Three LR44 cells (11.6 mm across, 16.2 mm long together) lie crosswise in a toy spider's belly, and this door keeps them from children: it may open only with a tool, its screw must not come loose, and it must hold in an 850 mm fall. From the middle of the cells' axis, the opening is a recess 2 mm deep with its seat 6.1 mm below, 18.9 mm wide, from 7.15 mm ahead to 13.15 mm behind, narrowing over the last 6.7 mm to 13 mm; its front edge has two pockets, 3.9 mm wide, 1.75 mm high from the seat up and 1.6 mm deep, centred 5.4 mm either side, and they run back above the seat into the cells' bay. The bay opens through the seat, 12.1 mm from front to rear and 17 mm across. A bought M2 × 6 screw, threaded over its last 2.2 mm and 1.5 mm thick above, with a head 3.8 mm across and 1.6 mm high, meets a brass insert 3 mm to the left and 9.8 mm behind, whose thread begins 2.5 mm below the axis. Round the screw the seat has a pocket 1 mm deep, 5.8 mm across at its mouth and 5.4 mm at its floor. Yearly need: 300,000.

The door fills its recess with 0.15 mm of play all round, so there is no edge to pry at the sides and rear. The front seam opens to 0.58 mm at the outside, through its bevel, but there the tongues hold the door. It is an ABS moulding with a 2 mm plate. Two ribs 1.6 mm high stiffen it, and stand just clear of the cells.

Two tongues, 3.6 mm wide, hook into the front pockets, so one screw at the rear is enough. The front edge is bevelled by 12° to let the door swing in on them.

The screw stays captive through its hole. At 1.7 mm this is smaller than the M2 thread, which is driven through once, and larger than the 1.5 mm waist, which then floats. The web under the head is 1.4 mm thick, which leaves 3.8 − 1.4 = 2.4 mm of float. The thread leaves the insert after 2 mm, so the door comes free with its screw still in it. A raised boss round the hole makes room to sink the head.

CAD program (FreeCAD, mm):

```python
"""Battery door. X runs to the left, Y to the rear and Z up; the middle of the cells' axis is at X 0, Y 18.2, Z -1.9."""

import math
import FreeCAD as App
import Part
from FreeCAD import Vector

LEAD_IN = 0.3
FAR = 60  # longer than the door in any direction
BAY_AT = (18.2, -1.9)
BAY_D = 12
DOOR_Z, DOOR_T, DOOR_X, DOOR_Y = -8, 2, 9.3, (11.2, 31.2)  # its inner face
DOOR_WAIST_Y = 24.6
DOOR_REAR_X = 6.4
DOOR_ROUND = 1
DOOR_SWING = 12
DOOR_TONGUE_X = (3.6, 7.2)
DOOR_TONGUE_L = 1.6
DOOR_RIB = 1.6
DOOR_SCREW_X = 3
DOOR_SCREW_Y = 28
DOOR_EAR_D = 5.4
DOOR_EAR_Z = -7
DOOR_WEB = 1.4
DOOR_HOLE_D = 1.7
SCREW_SINK_D = 4.2
DOOR_SEAT_Z = DOOR_EAR_Z - DOOR_WEB
SIDES = (1, -1)


def face_of(points):
    return Part.Face(Part.makePolygon([*points, points[0]]))


def both_halves(plan):
    """The whole plan from its left half."""
    return [*plan, *((-x, y) for x, y in reversed(plan) if x)]


def crosswise(flank, left=-FAR, right=FAR):
    """A prism along X."""
    return face_of([Vector(left, y, z) for y, z in flank]).extrude(Vector(right - left, 0, 0))


def block(x, y, z):
    """A box between two values on each axis."""
    return Part.makeBox(*(abs(b - a) for a, b in (x, y, z)), Vector(min(x), min(y), min(z)))


def pair(shape):
    """A feature of the left side and its twin on the right."""
    return [shape, shape.mirror(Vector(0, 0, 0), Vector(1, 0, 0))]


def door_outline():
    """The outline of the door; it narrows toward the rear with the belly."""
    plan = both_halves([(DOOR_X, DOOR_Y[0]), (DOOR_X, DOOR_WAIST_Y), (DOOR_REAR_X, DOOR_Y[1])])
    outline = face_of([Vector(x, y, DOOR_Z) for x, y in plan]).extrude(Vector(0, 0, -DOOR_T))
    corners = [e for e in outline.Edges if e.BoundBox.ZLength > DOOR_T / 2]
    return outline.makeFillet(DOOR_ROUND, corners)


def door_tongues():
    """Their roots run back into the door's front rib."""
    return pair(block(DOOR_TONGUE_X, (DOOR_Y[0] - DOOR_TONGUE_L, BAY_AT[0] - BAY_D / 2 + 1), (DOOR_Z, DOOR_Z + DOOR_RIB)))


def door_ear():
    """The boss on the door that takes the screw's head."""
    return Part.makeCone(DOOR_EAR_D / 2, (DOOR_EAR_D - 0.4) / 2, DOOR_EAR_Z - DOOR_Z, Vector(DOOR_SCREW_X, DOOR_SCREW_Y, DOOR_Z))


def make_battery_door():
    front, floor = DOOR_Y[0], DOOR_Z - DOOR_T
    door = door_outline()
    # its front edge is bevelled to swing on the tongues
    door = door.cut(crosswise([(front, DOOR_Z), (front + DOOR_T * math.tan(math.radians(DOOR_SWING)), floor), (front - 1, floor)]))
    # two ribs stiffen it, just clear of the cells
    ribs = []
    for side in SIDES:
        y = BAY_AT[0] + side * (BAY_D / 2 - 0.9)
        ribs.append(block((-DOOR_TONGUE_X[1], DOOR_TONGUE_X[1]), (y - 0.7, y + 0.7), (DOOR_Z, DOOR_Z + DOOR_RIB)))
    door = door.multiFuse([*ribs, *door_tongues(), door_ear()]).removeSplitter()
    # the upper front edges of the tongues
    tips = [
        e for e in door.Edges
        if e.CenterOfMass.y < front - DOOR_TONGUE_L + 0.01 and e.CenterOfMass.z > DOOR_Z + DOOR_RIB - 0.01
    ]
    door = door.makeChamfer(2 * LEAD_IN, tips)
    # the thread is driven through this hole once; the screw's waist then floats in it
    screw_at = Vector(DOOR_SCREW_X, DOOR_SCREW_Y, floor)
    door = door.cut(Part.makeCylinder(SCREW_SINK_D / 2, DOOR_SEAT_Z - floor, screw_at))
    return door.cut(Part.makeCylinder(DOOR_HOLE_D / 2, FAR, screw_at))


result = make_battery_door()
Part.show(result)
```
